A lifting link in a glass loader is an 80 mm square tube, and a pair of these hangs it from its pivot, one against each side of the tube. The pivot is a steel sleeve of 124.8 mm diameter and 130 mm length, turning in a bearing between the pair; the tube's centreline passes 245 mm above the pivot's axis and runs on at least 280 mm to both sides of it. A cylinder on the link loads the pivot with up to 106 kN per pair, the link turns through 40 degrees, a fixed plate in the same plane passes 96 mm below the pivot's axis, and 200 pieces a year are wanted.

The plate has to spread a pivot load into the thin side of a tube. I cut it from 10 mm S355. Each plate takes 53 kN, which is 53,000 / (125 x 10) = 42 MPa on the sleeve.

Round the 125 mm hole the outline has an 85 mm radius. That leaves a 22.5 mm ring, and 11 mm of air to the fixed plate at every angle, since the edge there is concentric with the pivot.

From the ring the plate widens upward to 416 mm along the tube, so the weld is long and the load enters the 80 mm tube gradually. Its top edge stops 12 mm below the tube's top, which leaves a ledge for the fillet weld. The corners have 13 mm radii.

At 100 mm apart over their outer faces, the pair leaves 15 mm of sleeve at each end for the weld. Laser cutting gives the whole shape.

The model, in CadQuery:

```python
"""Link cheek."""

from math import acos, atan2, cos, hypot, sin
import cadquery as cq

LINK_PIVOT = (5100, 615)
LINK_JOURNAL = (125, 130)
PLATE_T = 10
LIFT_LINK_Z = 860


def outline(plane, *circles):
    """A wire that runs anticlockwise round the circles (u, v, radius); a negative radius is a hollow corner."""
    runs = []
    for a, b in zip(circles, circles[1:] + circles[:1]):
        normal = atan2(b[1] - a[1], b[0] - a[0]) - acos((a[2] - b[2]) / hypot(b[0] - a[0], b[1] - a[1]))
        runs.append([(u + r * cos(normal), v + r * sin(normal)) for u, v, r in (a, b)])
    sketch = cq.Workplane(plane).moveTo(*runs[0][0])
    for run, following in zip(runs, runs[1:] + runs[:1]):
        sketch = sketch.lineTo(*run[1]).tangentArcPoint(following[0], relative=False)
    return sketch.close()


def side_plate(thickness, circles, holes):
    plate = outline("YZ", *circles)
    for y, z, d in holes:
        plate = plate.moveTo(y, z).circle(d / 2)
    return plate.extrude(thickness / 2, both=True)


top = LIFT_LINK_Z - LINK_PIVOT[1]

result = side_plate(PLATE_T, [(0, 0, 85), (190, top + 15, 13), (-200, top + 15, 13), (-200, top - 25, 13)], [(0, 0, LINK_JOURNAL[0])])
```
